First gear of the drive train in a robot vacuum's wheel arm; it sits on the motor's shaft. Heights are from the motor's mounting face, in mm.

- Shaft: 2 in diameter, knurled, ending at 8.0.
- Drives an acetal wheel of 28 teeth, module 0.6, 20 degrees, profile shift −0.25, at a centre distance of 12.3. The wheel's teeth lie from 2.5 to 7.3.
- Ratio 13:28.
- Torque 0.014 N m at the motor's current limit; up to 5,600 rpm, both ways.
- The case's floor lies at 2.0, its lid at 13.6. Heads of the motor's screws stand outside a radius of 6.
- Must not creep along or slip on the shaft.
- Two per robot: 120,000 a year.

The tooth load is small: 0.014 / 0.0039 = 3.6 N, about 4 MPa at the root with a form factor of 0.3. Wear decides the material, so I take PA6 to run against the acetal wheel.

Thirteen teeth would be undercut at 20 degrees unless shifted by at least 4/17 = 0.235. I shift by +0.25, which the wheel's −0.25 balances at the given centre distance. The teeth are 5.2 long, from 2.4 to 7.6, and so cover the wheel's 4.8 at both ends.

The bore is 1.95 for a press on the knurl. It is blind and 5.6 deep, so the shaft's end sets the height during pressing. The teeth give way to a plain round end that closes the bore with 1 mm of material. A pin gate in the middle of that end fills the teeth evenly and leaves no mark on them.

The model, in FreeCAD:

```python
"""Wheel pinion. z = 0 is the teeth's end toward the motor, 2.4 above the motor's mounting face."""

import math
import FreeCAD as App
import Part
from FreeCAD import Vector


def polar(radius, degrees):
    return Vector(radius * math.cos(math.radians(degrees)), radius * math.sin(math.radians(degrees)), 0)


DRAFT = 1
LEAD = 0.3  # chamfer at the mouth of a bore
PRESSURE_ANGLE, SHIFT, ADDENDUM, BACKLASH = 20, 0.25, 0.92, 0.08
GEAR_Z = 2.5  # the first plane of gears above a case's outside
WHEEL_MODULE = 0.6
WHEEL_PINION = 13
GEAR_W = 4.8
WHEEL_MOTOR = (24.4, 31, 2, 8, 6.2, 8.5, 2.5)  # size 370: can, length, shaft, shaft's length, boss, screws from the middle, thread


def gear_teeth(count, module, z0, z1):
    """Involute spur teeth, one of them on +x; pinions are shifted out and wheels in. Gives the teeth and the root radius."""
    shift, pressure = SHIFT if count < 17 else -SHIFT, math.radians(PRESSURE_ANGLE)
    pitch = module * count / 2
    base, root, tip = pitch * math.cos(pressure), pitch - module * (1.25 - shift), pitch + module * (ADDENDUM + shift)
    start = base if base > root + 0.1 else root
    middle = 0.6 * start + 0.4 * tip

    def half(r):
        roll = math.acos(base / max(r, base))
        thick = (math.pi / 2 + 2 * shift * math.tan(pressure)) / count - BACKLASH / 4 / pitch
        return math.degrees(thick + math.tan(pressure) - pressure - math.tan(roll) + roll)

    edges, step = [], 360 / count
    for a in (k * step for k in range(count)):
        if start > root:
            edges.append(Part.makeLine(polar(root, a - half(start)), polar(start, a - half(start))))
        edges.append(Part.Arc(*(polar(r, a - half(r)) for r in (start, middle, tip))).toShape())
        edges.append(Part.makeLine(polar(tip, a - half(tip)), polar(tip, a + half(tip))))
        edges.append(Part.Arc(*(polar(r, a + half(r)) for r in (tip, middle, start))).toShape())
        if start > root:
            edges.append(Part.makeLine(polar(start, a + half(start)), polar(root, a + half(start))))
        edges.append(Part.makeLine(polar(root, a + half(start)), polar(root, a + step - half(start))))
    face = Part.Face(Part.Wire(edges))
    face.translate(Vector(0, 0, z0))
    return face.extrude(Vector(0, 0, z1 - z0)), root


count = WHEEL_PINION
module = WHEEL_MODULE
length = GEAR_W + 0.4
shaft = WHEEL_MOTOR[2]
depth = WHEEL_MOTOR[3] - GEAR_Z + 0.1

gear, root = gear_teeth(count, module, 0, length)

# Round post on the teeth, drafted
radius = root - 0.3
height = depth + 1 - length
post = Part.makeCone(radius, radius - height * math.tan(math.radians(DRAFT)), height, Vector(0, 0, length))
gear = gear.fuse(post).removeSplitter()

# pressed on the knurl of the motor's shaft, until its end stops it
radius = (shaft - 0.05) / 2
bore = Part.makeCylinder(radius, depth - LEAD, Vector(0, 0, LEAD))
bore = bore.fuse(Part.makeCone(radius + LEAD, radius, LEAD))
gear = gear.cut(bore)

result = gear
Part.show(result)
```
